Design the elbow half of a robot's upper arm. It houses the elbow drive and joins the shoulder half. The datum is the elbow axis, with z = 0 at the joint's mouth and the drive lying toward −z.

The drive is 80 mm across and seats at z = −36 with ten M3 screws and a 3 mm dowel on a 74 mm circle. The screws take ten of twelve even places: counted from +x toward +y, those at 15° and 195° stay free, and the dowel lies at 180°. Behind the seat it is 62 mm across and reaches z = −125. An 82 mm lip seal, 7 mm wide, sits in front of it, with its outer face at z = −3.

The shoulder half ends 92 mm from the axis along +x. Its back is 62 × 80 mm with the outer face at z = −140. It offers a socket of 51 × 69 mm, 18 mm deep, with eight countersunk M4 holes halfway along, two in each face, 18 mm apart. Plugged wires pass through.

A separate lid closes the rear on a plane that crosses the axis at z = −112 and slopes 23°, toward −z on the +x side. The lid ends at x = 56 and seals on the housing's rim with a foam gasket. Its three M3 screws seat at (−37.5, 0, −95) and (46, ±14, −127).

The elbow gives 70 N·m at peak. We build 200 a year.

A hollow barrel running into a hollow box suits sand casting in A356 round one core. At 200 a year a die would not pay, and milling from solid would turn most of the block into chips.

The barrel is 90 mm across, which leaves 5 mm round the drive and 4 mm round the seal. Other walls are 3.5 mm, with 2 mm of stock on the machined seats. The drive's ledge is 7 mm thick at its 68 mm bore and thickens at 45° toward the wall, so the screws pull on a stiff ring.

Toward the shoulder half, a spigot 17.5 mm long enters the socket with 0.04 mm on each side. Its wall is about 6.5 mm, enough for nine turns of M4 thread. At 70 N·m it bends at about 4 MPa, so the threads set the wall, not the stress. The way through it is 38 × 56 mm, wide enough for the plugs.

Cast lugs carry the lid's screws, and the rim is thickened under the lid's seal.

The part in FreeCAD (millimetres):

```python
"""Upper arm head."""

import math
import FreeCAD as App
import Part
from FreeCAD import Vector

UPPER_ARM = 210  # shoulder axis to elbow axis
FOREARM = 290  # here it only makes the crown's cylinder long enough
CROWN = 300  # radius across the inner and outer faces of the long links
WALL = 3.5  # castings
STOCK = 2  # left on the castings for machining
CORE_CORNER = 2.5
LEAD_IN = 0.4  # usual chamfer on turned edges and bore mouths; some drive pieces have a smaller one
SLIP = 0.04  # off each side of the spigot
PITCH = {3: 0.5, 4: 0.7}
DOWEL_PLAY = 0.02
COVER_GAP, COVER_SEAM = 0.4, 0.3  # over the rim, and at the cover's thin end
GASKET_GAP = 2
GROOVE_WIDE = 3
GROOVE_LIP = 0.8
SILL, RIM_BEAD = 4, 3.5  # carry the gasket across the thin end, and round the opening
LUG_D, LUG_HIGH, LUG_SPOT = 8, 11, 9  # cast lugs that take the cover screws
NECK_GAP = 0.5  # here, between the spigot's end and the socket's floor
SPLICE_SLEEVE, SPLICE_SOCKET, SPLICE_SPIGOT = 2, 3.5, 6.5  # walls, from the outside in
SPLICE_WEB = 4
SPLICE_SCREW_PITCH = 18
LIP_SEAL_FACE = -3
LIP_SEAL_WIDE = 7
LEDGE = 7  # at its bore; it thickens toward the wall
SLEEVE_FLANGE = 4
DOWEL_D, DOWEL_LONG = 3, 8

# The large size of joint
d = 90
gear_d = 80
gear_back = -32
case_circle = 74
case_holes = 12
case_screw = 3
seal_d = gear_d + 2
seat = gear_back - SLEEVE_FLANGE
ledge_bore = case_circle - 2 * case_screw

# The slanting cut that parts a cover from its housing. Heights count from the barrel's closed end.
height = 28  # of the cut, on the axis
slant = 23
tongue = 56  # from the axis to the cover's thin end
heel_screw = (-37.5, 45)  # x, height of its seat
side_screws = (46, 14, 13)  # x, y, height of their seats

# The casting: a barrel along -z from its mouth, and a boxy branch along +x
length = 140
root_reach = 100
corner = 14
wide = 62
thick = 80
blend = 16
splice = 18
reach = UPPER_ARM - root_reach - splice

X, Y, Z = Vector(1, 0, 0), Vector(0, 1, 0), Vector(0, 0, 1)


def sin(angle):
    return math.sin(math.radians(angle))


def cos(angle):
    return math.cos(math.radians(angle))


def placed(shape, placement):
    return shape.transformed(placement.toMatrix())


def turned(points):
    """A solid of revolution about z, from (radius, z) corners."""
    corners = [Vector(x, 0, z) for x, z in points]
    return Part.Face(Part.makePolygon(corners + corners[:1])).revolve(Vector(), Z, 360)


def drilled(d, depth, drill, drill_depth):
    """A hole down from the origin; depth is that of the full diameter or thread."""
    r, core = d / 2, drill / 2
    return turned([(0, 0.1), (r, 0.1), (r, -depth), (core, -depth), (core, -drill_depth), (0, -drill_depth - 0.3 * drill)])


def tapped(d, depth):
    return drilled(d, depth, d - PITCH[d], depth + 2 * PITCH[d])


def skin(inset=0):
    """A barrel and a crowned, boxy back that share their outer face, blended where they meet."""
    r, round_, crown = d / 2 - inset, corner - inset, CROWN - inset
    barrel = Part.makeCylinder(r, length + 10, Vector(0, 0, -length - 10)).rotated(Vector(), Z, 180)

    side, low, middle = wide / 2 - inset, -length - 10, thick - length - CROWN
    y = side - round_
    z = middle + math.sqrt((crown - round_) ** 2 - y ** 2)
    lean = math.atan2(z - middle, y)
    half = (y + round_ * math.cos(lean / 2), z + round_ * math.sin(lean / 2))
    end = (y + round_ * math.cos(lean), z + round_ * math.sin(lean))
    sides = Part.makePolygon([Vector(0, -side, z), Vector(0, -side, low), Vector(0, side, low), Vector(0, side, z)])
    arcs = [
        Part.Arc(Vector(0, side, z), Vector(0, *half), Vector(0, *end)),
        Part.Arc(Vector(0, *end), Vector(0, 0, middle + crown), Vector(0, -end[0], end[1])),
        Part.Arc(Vector(0, -end[0], end[1]), Vector(0, -half[0], half[1]), Vector(0, -side, z)),
    ]
    back = Part.Face(Part.Wire(sides.Edges + [a.toShape() for a in arcs])).extrude(Vector(reach, 0, 0))

    outer_face = Part.makeCylinder(crown, 2 * FOREARM, Vector(-FOREARM, 0, CROWN - length), X)
    body = barrel.fuse(back).common(outer_face)

    def on_barrel(p):
        return p.x > 0 and abs(math.hypot(p.x, p.y) - r) < 0.01

    body = body.makeFillet(blend + inset, [e for e in body.Edges if all(on_barrel(p) for p in e.discretize(Number=3))])
    bottom = min(body.Faces, key=lambda f: f.CenterOfMass.z)
    return body.makeFillet(round_, [e for e in bottom.Edges if e.CenterOfMass.x < reach - 0.1])


def splice_block(inset, start, end):
    """A rounded bar along x, inset from the end of the link's back."""
    bar = Part.makeBox(end - start, wide - 2 * inset, thick - 2 * inset, Vector(start, inset - wide / 2, inset - length))
    along = [e for e in bar.Edges if abs(e.tangentAt(e.FirstParameter).x) > 0.9]
    return bar.makeFillet(max(corner - inset, 4), along)


# The rim under a cover, looking outward
lid_plane = App.Placement(Vector(0, 0, height - length), App.Rotation(Y, slant) * App.Rotation(X, 180))


def lid_space():
    """All that lies on the cover's side of the seam."""
    space = placed(Part.makeBox(3 * d, 2 * d, d, Vector(-1.5 * d, -d, 0)), lid_plane)
    return space.common(Part.makeBox(300, 200, 400, Vector(tongue - 300, -100, -400)))


def groove_edge():
    """The outer edge of the gasket's groove, on the rim's plane: it leaves the cover a full lip from the seam up to the groove's roof."""
    body = placed(skin(GROOVE_LIP), lid_plane.inverse())
    foot, roof = [
        body.common(Part.makePlane(600, 600, Vector(-300, -300, high))).translated(Vector(0, 0, -high))
        for high in (COVER_GAP, GASKET_GAP)
    ]
    return foot.common(roof).Faces[0].OuterWire


def groove_outline(inset):
    """What lies inset within that edge."""
    count, fine = 120, 10
    edge = groove_edge().discretize(Number=count * fine + 1)[:-1]
    heel = min(range(len(edge)), key=lambda i: edge[i].x)
    edge = edge[heel:] + edge[:heel]
    points = []
    for i in range(0, len(edge), fine):
        p = edge[i]
        n = (edge[(i + 1) % len(edge)] - edge[i - 1]).cross(Z)
        n.normalize()
        points.append(p - n * math.copysign(inset, n.dot(p)))
    curve = Part.BSplineCurve()
    curve.interpolate(Points=points, PeriodicFlag=True)
    return Part.Face(Part.Wire([curve.toShape()]))


def rim_shelf(low, high):
    """The shelf round a cover's opening, in to the groove's inner lip, between two heights over the rim."""
    inset = GROOVE_WIDE + GROOVE_LIP
    opening = groove_outline(inset).translated(Vector(0, 0, low - 1)).extrude(Vector(0, 0, high - low + 2))
    # cut off straight at the cover's thin end
    thin_end = (tongue - COVER_SEAM) / cos(slant) - GROOVE_LIP - inset
    opening = opening.cut(Part.makeBox(d, 2 * d, high - low + 4, Vector(thin_end, -d, low - 2)))
    shelf = Part.makeBox(2 * d, 2 * d, high - low, Vector(tongue / cos(slant) - 2 * d, -d, low))
    return placed(shelf.cut(opening), lid_plane)


# The three seats of a cover
lug_places = [
    Vector(heel_screw[0], 0, heel_screw[1] - length),
    Vector(side_screws[0], side_screws[1], side_screws[2] - length),
    Vector(side_screws[0], -side_screws[1], side_screws[2] - length),
]


def lugs():
    """From each of a cover's seats to the nearest wall, with 1 of stock over the seat."""
    r, w = d / 2, LUG_D / 2
    nose = Part.Arc(Vector(0, w, 0), Vector(-w, 0, 0), Vector(0, -w, 0)).toShape()
    sides = Part.makePolygon([Vector(0, -w, 0), Vector(r, -w, 0), Vector(r, w, 0), Vector(0, w, 0)])
    lug = Part.Face(Part.Wire([nose] + sides.Edges)).extrude(Vector(0, 0, LUG_HIGH + 1))
    return [placed(lug, App.Placement(p - Z, App.Rotation(Z, toward))) for p, toward in zip(lug_places, (180, 90, -90))]


def hollow():
    """The cored room in a casting, with the drive's ledge and the cover's sill, bead and lugs left standing"""
    r = d / 2
    web = reach - SPLICE_WEB
    room = skin(WALL).cut(Part.makeBox(50, 200, 300, Vector(web, -100, -250)))
    end = max(room.Faces, key=lambda f: f.CenterOfMass.x)
    room = room.makeFillet(CORE_CORNER, end.Edges)
    passage = SPLICE_SLEEVE + SPLICE_SOCKET + SPLICE_SPIGOT
    room = room.fuse(splice_block(passage, web, reach + splice + STOCK))

    mouth, ledge, under = gear_d / 2 - STOCK, ledge_bore / 2 - STOCK, seat - LEDGE + STOCK
    room = room.cut(turned([(r, 1), (mouth, 1), (mouth, seat + 2 * STOCK), (mouth - STOCK, seat + STOCK), (ledge, seat + STOCK),
                            (ledge, under), (r, under - r + ledge)]))
    for lug in lugs():
        room = room.cut(lug)
    sill_high = height - (tongue - SILL) * math.tan(math.radians(slant)) + RIM_BEAD
    room = room.cut(Part.makeBox(2 * SILL, d, sill_high, Vector(tongue - SILL, -d / 2, -length)))
    return room.cut(rim_shelf(-RIM_BEAD, STOCK))


spigot = splice_block(SPLICE_SLEEVE + SPLICE_SOCKET + SLIP, reach, reach + splice - NECK_GAP)
spigot_end = max(spigot.Faces, key=lambda f: f.CenterOfMass.x)
spigot = spigot.makeChamfer(LEAD_IN, spigot_end.Edges)

part = skin().fuse(spigot)
part = part.cut(hollow())

r, ledge, under = gear_d / 2, ledge_bore / 2, seat - LEDGE - 1
seal, step = seal_d / 2, LIP_SEAL_FACE - LIP_SEAL_WIDE
part = part.cut(turned([(0, 0), (seal + LEAD_IN, 0), (seal, -LEAD_IN), (seal, step), (r + LEAD_IN, step), (r, step - LEAD_IN), (r, seat),
                        (ledge, seat), (ledge, under), (0, under)]))
part = part.cut(lid_space())

# drive screws: two opposite holes of the reducer hold the cartridge together; the others take the screws into the housing
tool = tapped(case_screw, 9.5)
for k in range(case_holes):
    if 2 * k % case_holes:
        angle = (180 + k * 360) / case_holes
        place = Vector(case_circle / 2 * cos(angle), case_circle / 2 * sin(angle), seat)
        part = part.cut(placed(tool, App.Placement(place, App.Rotation(Z, angle + 180))))

# drive's dowel: takes half of it
dowel = DOWEL_D + DOWEL_PLAY
dowel_deep = DOWEL_LONG / 2 + 0.5
part = part.cut(drilled(dowel, dowel_deep, dowel - 0.2, dowel_deep + 0.1).translated(Vector(-case_circle / 2, 0, seat)))

# cover seats
for p in lug_places:
    part = part.cut(Part.makeCylinder(LUG_SPOT / 2, 20, p - Z * 20))

# cover screws
tool = tapped(3, 7)
for p in lug_places:
    part = part.cut(placed(tool, App.Placement(p, App.Rotation(X, 180))))

# splice screws: two in each of the four faces
tool = tapped(4, SPLICE_SPIGOT + 2)
middle = Vector(reach + splice / 2, 0, thick / 2 - length)
for angle, across in zip(range(0, 360, 90), (wide, thick) * 2):
    for side in (-1, 1):
        place = Vector(0, across / 2 - SPLICE_SLEEVE - SPLICE_SOCKET, side * SPLICE_SCREW_PITCH / 2)
        outward = App.Placement(middle, App.Rotation(X, angle)) * App.Placement(place, App.Rotation(X, -90))
        part = part.cut(placed(tool, outward))

result = part.removeSplitter()
Part.show(result)
```
